The right side of a dehumidifier's air passage needs a wall that also holds up what spans the passage. Its air face is 522 mm from the cabinet's centre line. It stands on a ledge 120.5 mm above the floor, beside the base's upright edge, whose inner face is at 538.5 mm and whose top is 143 mm high. The rear panel's inner face is 1 mm from the cabinet's back, and the front panel's is at 228 mm. Rear screws arrive 532 mm from the centre at heights 721, 639, 404 and 157. Screws from outside hold the fan deck (height 728, depths 50 and 170), coil deck (473; 40, 180) and pan support (210; 52, 132). Two more come up through the ledge, 531 mm from the centre at depths 65 and 185. All are 4.8 mm sheet screws. Another panel's screw reaches 9.5 mm in from the back, at 521 mm and height 127. Air is humid and chlorinated, and 3,000 walls are needed each year.

All flanges turn outward, away from the air, so the passage keeps a flat side and the decks can be screwed on from outside. The sheet is 1 mm galvanised steel, laser cut, bent and powder coated.

The wall rises to 745 mm, above the fan deck's screws at 728 mm. Its back and front flanges are 16 mm wide and end at 538 mm, just inside the base's edge. They start at 145 mm, 2 mm above that edge. The foot is 15 mm wide and has pilots for two screws that come up through the ledge.

Screws that pass through the wall into the decks get 6 mm holes, which leaves play for bending errors. Those that cut their thread in it get 3.6 mm pilots. The lower rear corner is cut away to let the neighbour's screw in.

CAD program (CadQuery, mm):

```python
"""End wall."""

import cadquery as cq

T = 1
T_BASE = 1.5
B = 2 * T
PILOT = 3.6
CLEAR = 6
DEPTH = 230
SKIRT = 145
LEDGE_Z = 119
LEDGE = LEDGE_Z + T_BASE
Y0, Y1 = T, DEPTH - 2 * T  # the chassis between rear and front panel
BAY_R = 522  # the air bay between partition and end wall
COIL_DECK, FAN_DECK = 462, 715
PAN_Z = 224
ANGLE_HOLES = 40
PAN_RAIL_Y = 92
RAIL_SCREW = 14
HIGH = FAN_DECK + 30
WIDTH = 16
SCREWS = {
    "rear": [(532, z) for z in (721, 639, 404, 157)],
    "end wall": [(BAY_R + 9, y) for y in (65, 185)],  # points inward, away from lifting hands
    "deck right": [(y, COIL_DECK + 11) for y in (40, 180)],
    "rail right": [(PAN_RAIL_Y + s * ANGLE_HOLES, PAN_Z - RAIL_SCREW) for s in (-1, 1)],
    "fan deck right": [(y, FAN_DECK + 13) for y in (50, 170)],
}


def holes(plane, d, *rows, depth=8):
    """Round holes through the sheet at each place."""
    points = [p for row in rows for p in SCREWS[row]]
    return plane.pushPoints(points).circle(d / 2).extrude(depth / 2, both=True)


# An upright wall with a foot and two flanges, which begin above the base's.
plate = cq.Workplane("XY", origin=(BAY_R, Y0 + B, LEDGE + B)).box(
    T, Y1 - Y0 - 2 * B, HIGH - LEDGE - B, centered=False
)
flanges = (
    cq.Workplane("XY", origin=(BAY_R, Y0, SKIRT))
    .box(WIDTH, Y1 - Y0, HIGH - SKIRT, centered=False)
    .edges("|Z and <X")
    .fillet(B)
    .faces(">X or >Z or <Z")
    .shell(-T)
)
foot = (
    cq.Workplane("XY", origin=(BAY_R, Y0 + B + 20, LEDGE))
    .box(WIDTH - T, Y1 - Y0 - 2 * (B + 20), SKIRT - LEDGE, centered=False)
    .edges("|Y and <X and <Z")
    .fillet(B)
    .faces(">X or >Z or <Y or >Y")
    .shell(-T)
)
wall = plate.union(flanges).union(foot)

# room for the corner screw
wall = wall.cut(cq.Workplane("XY", origin=(BAY_R, Y0, LEDGE)).box(4, 22, 26))

wall = (
    wall.cut(holes(cq.Workplane("XZ"), PILOT, "rear"))
    .cut(holes(cq.Workplane("XY", origin=(0, 0, LEDGE_Z)), PILOT, "end wall"))
    .cut(holes(cq.Workplane("YZ", origin=(BAY_R + T, 0, 0)), CLEAR, "deck right", "rail right", "fan deck right"))
)

result = wall
```
